The tractor's bodywork hangs on a light frame above the chassis rails. Please design the front upright, one for each side.

Datum: the lower of two M10 threads in the rail's outer face. The second thread is 50 mm above it. The rail runs from 45 mm below the datum to 75 mm above, and the upright stands against its flat outer face. On top lies a lengthwise steel tube, 30 mm square, with its underside 605 mm above the datum. Its inner side is flush with the rail's outer face.

Somebody leaning on the bodywork puts 200 N sideways on the upright's top. The frame must come off for engine work. Outdoors, mud and vibration. Ten a year.

The upright continues the tube that it carries: 30 × 30 × 2 mm square tube in S235, so the top joint is a plain square cut and a weld all round. Sawing and drilling are all that ten a year need.

It is 625 mm long, from 20 mm below the lower thread up to the top tube. That leaves enough wall under the lowest hole and stays within the rail's height.

Two 16 mm holes go right through, 20 and 70 mm from the foot. They are larger than an M10 bolt needs because a steel sleeve is welded into each. The bolts then clamp the sleeve and not the thin walls, which they would crush.

Bending is worst at the upper bolt: 200 N × 555 mm = 111 Nm. Even if the sleeve adds nothing, the drilled section has about 1,030 mm³, so the stress is about 108 MPa.

The part in FreeCAD (millimetres):

```python
"""Front post. z points up from the middle of its foot, which lies 20 below the lower thread and 15 out from the rail's face; x runs across the tractor, along the bolts."""

import FreeCAD as App
import Part
from FreeCAD import Vector

SADDLE_Z = 1180
TUBE = (30, 30, 2)
MOUNT_H = 20
POSTS = {"rear": (-10, 775), "middle": (560, 655), "front": (1705, 525)}  # x, and the lower of two bolts
POST_BOLT_PITCH, POST_TOE = 50, 20
BOLT_SLEEVE = (10.88, 15.88, 16)
SUBFRAME_TOP = SADDLE_Z - MOUNT_H


def rounded_bar(width, height, radius, length):
    bar = Part.makeBox(width, height, length, Vector(-width / 2, -height / 2, 0))
    corners = [e for e in bar.Edges if e.BoundBox.ZLength > length / 2]
    return bar.makeFillet(radius, corners)


def sawn(width, height, wall, length):
    """Tube along z from 0, its width along x."""
    outside = rounded_bar(width, height, 1.5 * wall, length)
    inside = rounded_bar(width - 2 * wall, height - 2 * wall, wall / 2, length)
    return outside.cut(inside)


def cross_hole(z, d):
    return Part.makeCylinder(d / 2, 60, Vector(-30, 0, z), Vector(1, 0, 0))


def post_length(which):
    return SUBFRAME_TOP - TUBE[1] - POSTS[which][1] + POST_TOE


which = "front"

post = sawn(*TUBE, post_length(which))
for z in (POST_TOE, POST_TOE + POST_BOLT_PITCH):
    post = post.cut(cross_hole(z, BOLT_SLEEVE[2]))

result = post
Part.show(result)
```
